We need the frame that grips the rear edge of a desk and carries a monitor arm's upright pole. Measure from the desk's rear edge and top surface.

- Desk: 20 to 50 mm thick. A foam pad, 74 mm wide, 80 long and 1 thick, lies between frame and desk top and needs a flat face.
- Pole: steel tube, 30 mm outside, upright, axis 49.5 mm in from the edge, fixed for good.
- Clamp screw: M8 x 1.25, from below, axis 20.5 mm in. It lifts a plate 73 x 38 x 6 mm on a 1 mm washer. The plate's long side, 19 mm from the axis, must be kept from turning.
- Room: 10 mm behind the edge; the knob comes up to 91 mm below the desk top.

Loads: 1500 N from the screw, 42 N·m at the pole's foot, and 38 N·m tipping it over the pad's side edge. Dry rooms, black, 50,000 a year.

One C of 4.5 mm S355MC plate does the job: stamped, bent, tapped and powder coated. At 1500 N the back bends with 34 N·m. Across its two slots 66 mm of width is left, so the stress is about 158 MPa with the direct pull.

The 78 mm width covers the foam, and 1500 N x 37 mm = 55 N·m holds the 38 N·m of tipping. The opening is 64 mm, where desk, foam, plate and washer need 58. The back's inner face is 20.5 mm from the screw, 1.5 mm clear of the plate's long side, so the plate soon meets it and stops turning.

The pole goes right through a 30.2 mm hole. A 2.5 mm countersink underneath takes the weld, which is dressed flush for the foam. A collar drawn 1.5 mm out of the lower jaw lengthens the thread to 6 mm. Inside bends have a radius of one thickness. Plain structural S355 would want about 8 mm here, but the cold-forming grade S355MC takes half a thickness, so the plate does not crack. Embossed recesses bring the back to 5.5 mm behind the desk. A square-edged desk top, under the foam's full 1 mm, meets the upper bend 1.7 mm short of the back, which then stands 7.2 mm behind it, still within the 10 mm.

The model, in OpenSCAD:

```openscad
/*
Clamp bracket.

The origin is on the pole's axis at the upper face, 5.5 mm above the desk top.
Z points up, and Y toward the desk's rear edge, which is at Y = 49.5.
*/

$fn = 96;
eps = 0.01;

CLAMP_W = 78;
CLAMP_H = 73;
CLAMP_T = 4.5;
CLAMP_CORNER = 3;
CLAMP_BEND = CLAMP_T;
// from the pole's axis
CLAMP_FRONT = -43;
CLAMP_BACK = 54;
JAW_FRONT = 5;
SCREW_Y = 29;
SLOT_X = 18;
SLOT_DROP = 37;
SLOT_L = 24;
SLOT_W = 6;
RECESS_L = 41;
RECESS_H = 1;
RECESS_W = SLOT_W + 2 * CLAMP_T;
POLE_HOLE = 30.2;
WELD_GROOVE = 2.5;
JAW_COLLAR = 1.5;  // drawn collar that lengthens the jaw's thread
SCREW_D = 8;

back = CLAMP_BACK - CLAMP_T;
inner = CLAMP_T - CLAMP_H;
outer_bend = CLAMP_BEND + CLAMP_T;

function arc(center, r, from, to, steps = $fn / 4) =
    [for (i = [0 : steps])
        let (a = from + (to - from) * i / steps)
        center + r * [cos(a), sin(a)]];

// side view, Y to the right and Z up
module profile() {
    upper_bend = [CLAMP_BACK - outer_bend, -outer_bend];
    lower_bend = [CLAMP_BACK - outer_bend, outer_bend - CLAMP_H];
    polygon(concat(
        [[CLAMP_FRONT, 0]],
        arc(upper_bend, outer_bend, 90, 0),
        arc(lower_bend, outer_bend, 0, -90),
        [[JAW_FRONT, -CLAMP_H], [JAW_FRONT, inner]],
        arc(lower_bend, CLAMP_BEND, -90, 0),
        arc(upper_bend, CLAMP_BEND, 0, 90),
        [[CLAMP_FRONT, -CLAMP_T]]
    ));
}

// rounds both front corners of a plate whose lower face is at z
module corner_cutters(front, z) {
    for (side = [0, 1])
        mirror([side, 0, 0])
            translate([CLAMP_W / 2 - CLAMP_CORNER, front + CLAMP_CORNER, z - eps])
                linear_extrude(CLAMP_T + 2 * eps)
                    difference() {
                        translate([0, -CLAMP_CORNER - eps])
                            square(CLAMP_CORNER + eps);
                        circle(CLAMP_CORNER);
                    }
}

// stretches a round child, which points along Z, into upright slots facing rearward
module at_slots(face, length, width) {
    for (x = [-SLOT_X, SLOT_X])
        hull()
            for (z = [-1, 1] * (length - width) / 2)
                translate([x, face, z - SLOT_DROP])
                    rotate([-90, 0, 0])
                        children();
}

module recess(face) {
    at_slots(face, RECESS_L, RECESS_W) {
        union() {
            translate([0, 0, -eps])
                cylinder(h = 2 * eps, r = RECESS_W / 2 + RECESS_H - eps);
            translate([0, 0, -eps])
                cylinder(h = eps, r = RECESS_W / 2 + RECESS_H);
            cylinder(h = RECESS_H, r1 = RECESS_W / 2 + RECESS_H, r2 = RECESS_W / 2);
        }
    }
}

module clamp_bracket() {
    difference() {
        union() {
            difference() {
                rotate([90, 0, 90])
                    linear_extrude(CLAMP_W, center = true)
                        profile();
                corner_cutters(CLAMP_FRONT, -CLAMP_T);
                corner_cutters(JAW_FRONT, -CLAMP_H);
            }
            recess(CLAMP_BACK);
            translate([0, SCREW_Y, -CLAMP_H - JAW_COLLAR])
                cylinder(h = JAW_COLLAR + CLAMP_T / 2, d = SCREW_D + CLAMP_T);
        }

        // two recesses, embossed rearward
        recess(back);
        at_slots(back - eps, SLOT_L, SLOT_W)
            cylinder(h = 2 * CLAMP_T, d = SLOT_W);

        translate([0, SCREW_Y, -CLAMP_H - JAW_COLLAR - eps])
            cylinder(h = CLAMP_T + JAW_COLLAR + 2 * eps, d = SCREW_D);

        translate([0, 0, -CLAMP_T - eps]) {
            cylinder(h = CLAMP_T + 2 * eps, d = POLE_HOLE);
            cylinder(
                h = WELD_GROOVE + eps,
                r1 = POLE_HOLE / 2 + WELD_GROOVE + eps,
                r2 = POLE_HOLE / 2
            );
        }
    }
}

clamp_bracket();
```
